A motor pod is clamped on the end of a drone's arm. The pod has the lower half of the clamp; this is the upper half. Distances run inward from the rotor's axis.

- Arm: carbon tube, 30 mm in diameter, ending at 42 mm.
- Lower half: reaches to 82 mm, its joint face 0.4 mm below the tube's axis, tapped M3 at 52 and 74 mm, 21 mm to each side.
- The pod's wall is at 37.5 mm. A rubber cable seal, 16 mm across and centred 6 mm below the tube's axis, stands out from it to 39.3 mm.
- Load: 115 N upward at the rotor's axis, and 3 N m of motor torque about it. The lower half already stops the tube from turning.
- Outdoors, in crop chemicals.
- Six per aircraft, 12,000 a year.

The thrust tries to tip the pod about the tube's end. Over 40 mm of grip the cap's far end bears on the tube with 115 x 42 / 40 = 121 N, which four M3 screws carry easily. What matters more is an even squeeze, since carbon tube dislikes a hard edge.

At 12,000 a year I die-cast it in A380, with the trough and the screw holes cored. It is then painted all over, trough included, since crop chemicals attack bare A380, and fastest where it touches carbon. The bore matches the tube at 30 mm. The joint face stops 0.4 mm above the axis, so 0.8 mm stays open between the halves and the screws load the tube before the faces can meet.

The shell is 2.4 mm thick with four low ribs round it, and the flanges are 4 mm thick. The screw holes taper from 3.7 to 3.4 mm so that the pins draw. An end wall closes the clamp beside the pod, at least 1 mm clear of the tube, with a notch round the cable seal's head.

The part in build123d (millimetres):

```python
"""Clamp cap."""

from math import radians, tan
from build123d import *

X = Vector(1, 0, 0)
Z = Vector(0, 0, 1)
ON_BASE = (Align.CENTER, Align.CENTER, Align.MIN)
CUT = Mode.SUBTRACT
M3_CLEAR = 3.4
TUBE_D = 30
POD_D = 75
POD_WALL = 2.4
ENTRY_Z = -6
ENTRY_HEAD = 16
CLAMP_FROM = -82
CLAMP_GAP = 0.4
CAP_EAR = 4
CLAMP_SCREWS = [(x, y) for x in (-74, -52) for y in (-21, 21)]
CLAMP_RIBS = range(-69, -56, 4)


def slope(angle):
    return tan(radians(angle))


def outline(points, corner=0, plane=Plane.XY):
    with BuildSketch(plane) as sketch:
        Polygon(*points, align=None)
        if corner:
            fillet(sketch.vertices(), corner)
    face = sketch.sketch.face()
    return face if face.normal_at().dot(plane.z_dir) > 0 else -face


def oblong(x0, x1, y0, y1):
    return [(x0, y0), (x1, y0), (x1, y1), (x0, y1)]


def level(z):
    return Plane.XY.offset(z)


def pegs(places, way, d, length, draft=0, mode=Mode.ADD):
    """Round bosses or holes from each place along a way; they narrow by the draft."""
    with Locations(*[Plane(Vector(at), z_dir=way) for at in places]):
        if draft:
            return Cone(d / 2, d / 2 - length * slope(draft), length, align=ON_BASE, mode=mode).solids()
        return Cylinder(d / 2, length, align=ON_BASE, mode=mode).solids()


def peg(at, way, d, length, draft=0, mode=Mode.ADD):
    pegs([at], way, d, length, draft, mode)


def drafted(face, way, draft):
    """A face drawn along a way, with its sides leaning in by the draft."""
    prism = Solid.extrude(face, way)
    sides = [side for side in prism.faces() if abs(side.normal_at().dot(way)) < 0.01]
    return prism.draft(sides, Plane(face.center(), z_dir=way), draft) if draft else prism


def pad(points, z0, z1, corner=0, draft=0, mode=Mode.ADD):
    """An outline drawn from z0 to z1; it narrows by the draft."""
    add(drafted(outline(points, corner, level(z0)), Z * (z1 - z0), draft), mode=mode)


def turned(profile, at=(0, 0, 0), way=Z, mode=Mode.ADD):
    """A profile of (radius, length) revolved about an axis."""
    across = Plane(at, z_dir=way).x_dir
    revolve(outline(profile, 0, Plane(at, x_dir=across, z_dir=across.cross(Vector(way)))), Axis(at, way), mode=mode)


def clamp_half(side, to, ear):
    """Half of the clamp round the carbon tube, with its ribs and two flanges."""
    r = TUBE_D / 2 + POD_WALL
    ribs = [(r + rise, x + along) for x in CLAMP_RIBS for rise, along in ((0, -1.1), (1, -0.8), (1, 0.8), (0, 1.1))]
    turned([(0, CLAMP_FROM), (r, CLAMP_FROM), *ribs, (r, to), (0, to)], way=X)
    pad(oblong(CLAMP_FROM + 0.1, to - 0.1, -25, 25), side * CLAMP_GAP, side * 20, 0, 1.5, Mode.INTERSECT)
    pad(oblong(CLAMP_FROM + 2, -46, -25.5, 25.5), side * CLAMP_GAP, side * (CLAMP_GAP + ear), 4, 2)


end = -POD_D / 2 - 0.3
with BuildPart() as trough:
    peg((end, 0, 0), -X, TUBE_D, 50)
    pad(oblong(end - 50, end - 2.6, -20, 20), 0, 20, 0, 2, Mode.INTERSECT)
with BuildPart() as cap:
    clamp_half(1, end, CAP_EAR)
    add(trough.part, mode=CUT)
    peg((end, 0, ENTRY_Z), -X, ENTRY_HEAD + 1, 4, mode=CUT)
    pegs(CLAMP_SCREWS, Z, M3_CLEAR + 0.35, CAP_EAR + 1, 2, CUT)

result = cap.part
```
